Each side of a tabletop therapy machine's housing needs a load-bearing wall behind a thin removable panel; that makes 1,600 a year. The wall closes a bent cover and shares its outline: nose at x 0, z 68; deck at z 94 from x 16; ramp from (172, 94) to (328, 146); rear end of 68 mm radius about (412, 78); underside at z 10 from x 20. The outline's corners have 3 mm radius at the front and 20 mm at both ends of the ramp.

The panel is held by M3 screws at (24, 76), (31, 30), (229, 88), (248, 30), (416, 129) and (449, 37), and reaches to within about 4 mm of the rear outline. With the panel off, a hand must reach plugs at x 106 to 212 and the drive behind them. The floor inside has a flange up to z 26, which ends at x 386. Bars across the housing bring in half of a 300 N lean from above. Indoor use.

The wall has to be stiff at its rim and open in the middle. I cut it from 2 mm DC01, which welds to the cover and can be coated with it. It stays flat, so the laser does all of it.

Two openings give access. The front one runs from x 40 to 232 and from z 28 to 80, with 8 mm corners and a rear edge that slopes forward to about x 216 at the top. The rear one follows the round end at 55 mm radius, which leaves a 13 mm rim there. Between them a sloping strut joins ramp and underside. Both straight sills lie at z 28, 2 mm above the floor's flange, so the flange doesn't narrow the openings. The round end dips to z 23, but only from x 389 on, behind the end of the flange.

The panel screws are undone at each service, and 2 mm gives an M3 thread only four turns, so the six holes are 4.2 mm for M3 clinch nuts. At the rear, the screw at (416, 129) would fall inside the opening, and the one at (449, 37) on its edge. At both I leave a tab of 6 mm radius round the hole.

CAD program (OpenSCAD, mm):

```openscad
// Side frame, drawn flat: x is the brief's x, y is the brief's z, and the thickness runs along z.

$fn = 192;

FRAME_T = 2;
CLINCH_SHANK = 4.2;  // M3 self-clinching nuts
LENGTH = 480;
BOTTOM = 10;
DRUM_R = 68;
DRUM = [LENGTH - DRUM_R, BOTTOM + DRUM_R];
TOP = BOTTOM + 2 * DRUM_R;
DECK = 94;
NOSE = [0, 68];
BROW = [16, DECK];
CHIN = [20, BOTTOM];
RAMP_FOOT = [172, DECK];
CREST = [328, TOP];
EDGE_R = 3;
RAMP_R = 20;
PANEL_SCREWS = [[24, 76], [31, 30], [229, 88], [248, 30], [416, 129], [449, 37]];
HATCH_FRONT = [[40, 28], [236, 28], [216, 80], [40, 80]];  // service openings behind the panel
HATCH_R = 55;
HATCH_REAR = [[260, 28], [DRUM[0], 28], [DRUM[0], DRUM[1] + HATCH_R], [390, DRUM[1] + HATCH_R], [240, 99]];

// Corners of the side view, from the foot of the drum round to the chin: [point, radius].
HOUSING_OUTLINE = [
    [[LENGTH, BOTTOM], DRUM_R],
    [[LENGTH, TOP], DRUM_R],
    [CREST, RAMP_R],
    [RAMP_FOOT, RAMP_R],
    [BROW, EDGE_R],
    [NOSE, EDGE_R],
    [CHIN, EDGE_R]
];

// Points of the arc that rounds the corner at p.
function corner_arc(before, p, after, r) =
    let (
        u = (p - before) / norm(p - before),
        v = (after - p) / norm(after - p),
        heading = atan2(u[1], u[0]),
        turn = atan2(u[0] * v[1] - u[1] * v[0], u * v),
        side = sign(turn),
        start = p - u * r * tan(abs(turn) / 2),
        centre = start + side * r * [-u[1], u[0]],
        steps = max(2, ceil($fn * abs(turn) / 360))
    )
    [for (i = [0:steps])
        let (a = heading + turn * i / steps)
        centre + side * r * [sin(a), -cos(a)]];

// A flat face from its corners, each [point, radius].
module rounded(corners) {
    n = len(corners);
    polygon([
        for (i = [0:n - 1])
            each corner_arc(corners[(i + n - 1) % n][0], corners[i][0],
                            corners[(i + 1) % n][0], corners[i][1])
    ]);
}

module at_panel_screws() {
    for (p = PANEL_SCREWS)
        translate(p) children();
}

module hatch() {
    difference() {
        union() {
            polygon(HATCH_REAR);
            translate(DRUM) circle(r = HATCH_R);
        }
        at_panel_screws() circle(r = 6);
    }
    rounded([for (p = HATCH_FRONT) [p, 8]]);
}

module frame() {
    linear_extrude(height = FRAME_T)
        difference() {
            rounded(HOUSING_OUTLINE);
            hatch();
            at_panel_screws() circle(d = CLINCH_SHANK);
        }
}

frame();
```
